- Drives the rod of a double-acting air gripper through 5.5 mm, in a 32 mm hard-anodised bore. Heights are from its lower face, stroke down.
- Above: a fixed boss, 16 mm across, comes down to height 10 and must end the upward stroke. The chamber's end wall is at 14.3.
- Below: a stop ring, 9.2 to 15 mm across, at height 0, round a well 3.8 mm deep.
- Rod: 9.92 mm, chamfered to 9.3 at its end, height 3.1, with a 7.4 mm O-ring seat and an M5 thread. An ISO 4762 M5 × 10 screw enters from below at 5.1 N m; its head is 8.5 × 5 mm.
- Carries an O-ring 28.5 × 2 and a split magnet ring 31.5 × 21.5 × 3.
- Air passages open into the bore below 0.85 and above 13.35; the O-ring must not cross them.
- 0.6 MPa, 482 N, -10 to 60 °C; 3,000 a year.

The screw decides the alloy. At 5.1 N m it pulls about 5 kN, and the rod's end bears on a ring of only 25 mm², so the seat sees 200 MPa. I choose 7075-T6, turned from bar and hard anodised for the bore.

To stop on the boss after 5.5 mm, the piston has a 17 mm well with its floor at 4.5 mm. A 10 mm pilot below that floor centres the rod. The screw's head sinks 1.5 mm into the underside, which leaves 1.6 mm of metal clamped, and the rest of the head goes into the well below.

Outside, three 0.9 mm lands border the magnet groove and the seal groove, for a height of 8.4 mm. With the seal on top, its groove ends at 13.0 mm at full stroke, 0.35 mm short of the upper passage. The groove is 28.6 mm across, which squeezes the 2 mm cord by 15 per cent. The lands, 31.9 mm across, guide the piston without a wear band.

CAD program (FreeCAD, mm):

```python
"""Piston."""

import FreeCAD as App
import Part
from FreeCAD import Vector

EDGE = 0.3  # usual edge break and lead-in
BORE_D, STEM_BORE_D = 32, 10
LAND, LAND_EDGE = 0.9, 0.2  # beside the piston's grooves
MAGNET_BORE = 21.5
MAGNET_GROOVE_W = 3.1
SEAL_GROOVE_D = 28.6
SEAL_GROOVE_W = 2.6
SEAL_GROOVE_Z = 2 * LAND + MAGNET_GROOVE_W
PISTON_D = BORE_D - 0.1
PISTON_H = SEAL_GROOVE_Z + SEAL_GROOVE_W + LAND
WELL_D, WELL_FLOOR = 17, 4.5  # the piston's well takes the stem guide, and its floor ends the opening stroke
HEAD_BORE_D, HEAD_BORE_DEPTH, BOLT_HOLE_D = 9, 1.5, 5.3
PILOT_DEPTH = 1.4  # the stem centres the piston

piston = Part.makeCylinder(PISTON_D / 2, PISTON_H)
piston = piston.makeChamfer(LAND_EDGE, [e for e in piston.Edges if isinstance(e.Curve, Part.Circle)])
for d, z, width in ((MAGNET_BORE, LAND, MAGNET_GROOVE_W), (SEAL_GROOVE_D, SEAL_GROOVE_Z, SEAL_GROOVE_W)):
    groove = Part.makeCylinder(BORE_D / 2, width, Vector(0, 0, z))
    groove = groove.cut(Part.makeCylinder(d / 2, width, Vector(0, 0, z)))
    piston = piston.cut(groove)

# Seat of the bolt's head, bolt hole, pilot for the stem, and well for the stem guide
pilot, floor = STEM_BORE_D / 2, WELL_FLOOR - PILOT_DEPTH
points = [(0, 0), (HEAD_BORE_D / 2 + EDGE, 0), (HEAD_BORE_D / 2, EDGE), (HEAD_BORE_D / 2, HEAD_BORE_DEPTH),
          (BOLT_HOLE_D / 2, HEAD_BORE_DEPTH), (BOLT_HOLE_D / 2, floor), (pilot, floor),
          (pilot, WELL_FLOOR - EDGE), (pilot + EDGE, WELL_FLOOR), (WELL_D / 2, WELL_FLOOR),
          (WELL_D / 2, PISTON_H - EDGE), (WELL_D / 2 + EDGE, PISTON_H), (0, PISTON_H), (0, 0)]
profile = Part.Face(Part.makePolygon([Vector(x, 0, z) for x, z in points]))
piston = piston.cut(profile.revolve(Vector(0, 0, 0), Vector(0, 0, 1), 360))

result = piston
Part.show(result)
```
